Needed: the beam between body and motor on those quadcopter arms whose rotor turns anticlockwise.

- At each end it is bonded over a hollow spigot of 25.8 mm diameter. The spigots' shoulders face each other, 311 mm apart.
- Dowels of 6 mm cross tube and spigot. Measured from the root shoulder they sit at 21, 58, 264 and 299 mm.
- The two at the root and the one at 264 stand upright in their spigots; the one at 299 lies level.
- The motor's spigot must end up turned 3 degrees against the root's, anticlockwise as seen from the motor, within about half a degree. Nothing else sets this angle.
- Two power leads and a signal pair run inside.
- Thrust is up to 65 N, 357 mm from the root shoulder, and the rotor should move less than 1 mm from bending.
- 240 a year, in a shop that doesn't cut carbon fibre.

Stiffness decides the section. A 30 x 2 mm tube in 7075 has a second moment of 17,300 mm⁴, which lets the rotor rise about 0.8 mm at 65 N. The root moment of 23 N m gives only 20 MPa in the full section, so strength isn't the question. The 26 mm bore leaves 0.1 mm all round for glue.

Stock tube is sawn to 310 mm, half a millimetre short at each shoulder, so the ends never hold the dowels out of line.

The holes are made in a jig, and the pair at the motor end is turned by 3 degrees. At each end only the inner hole is reamed to 6 mm and sets the angle. The outer one is 6.2 mm, so two dowels don't fight over small errors in spacing.

The model, in build123d:

```python
"""CCW arm tube. x runs toward the motor from the tube's root end, which lies 0.5 mm beyond the root shoulder; z is up."""

import math
from build123d import *

CANT = 3
ARM_D, ARM_WALL, ARM_L, TUBE_GAP = 30, 2, 310, 0.5
ROOT_BOLTS, TIP_BOLTS = ((21, 0), (58, 0)), ((12, 90), (47, 0))  # from the spigot's shoulder, and the dowel's angle from upright
DOWEL_D = 6
DOWEL_SLACK = 6.2
UP = (Align.CENTER, Align.CENTER, Align.MIN)


def turned(point, angle, about=(0, 0)):
    """A point of a plane, turned anticlockwise and then shifted."""
    c, s = math.cos(math.radians(angle)), math.sin(math.radians(angle))
    return about[0] + point[0] * c - point[1] * s, about[1] + point[0] * s + point[1] * c


def bore(at, along, d, depth, lead=0):
    """A round hole, with a lead-in chamfer at its mouth if something is pushed in."""
    with Locations(Plane(at, z_dir=along)):
        Cylinder(d / 2, depth, align=UP, mode=Mode.SUBTRACT)
        if lead:
            Cone(d / 2 + lead, d / 2 - lead, 2 * lead, align=UP, mode=Mode.SUBTRACT)


def cross_hole(x, angle, r):
    """Mouth and direction of a dowel's cross hole in a round of radius r about the x axis."""
    return (x, *turned((0, r), angle)), (0, *turned((0, -1), angle))


def arm_holes(hand):
    """Place, angle and size of the tube's cross holes. At each end one is reamed and clocks the tube on its spigot; the tip's sets the rotor's cant."""
    sizes = (DOWEL_SLACK, DOWEL_D)
    return ([(x - TUBE_GAP, angle, d) for (x, angle), d in zip(ROOT_BOLTS, sizes)] +
            [(ARM_L + TUBE_GAP - x, angle + hand * CANT, d) for (x, angle), d in zip(TIP_BOLTS, sizes)])


hand = 1

with BuildPart() as part:
    with BuildSketch(Plane.YZ):
        Circle(ARM_D / 2)
        Circle(ARM_D / 2 - ARM_WALL, mode=Mode.SUBTRACT)
    extrude(amount=ARM_L)
    for x, angle, d in arm_holes(hand):
        bore(*cross_hole(x, angle, ARM_D / 2), d, ARM_D)

result = part.part
```
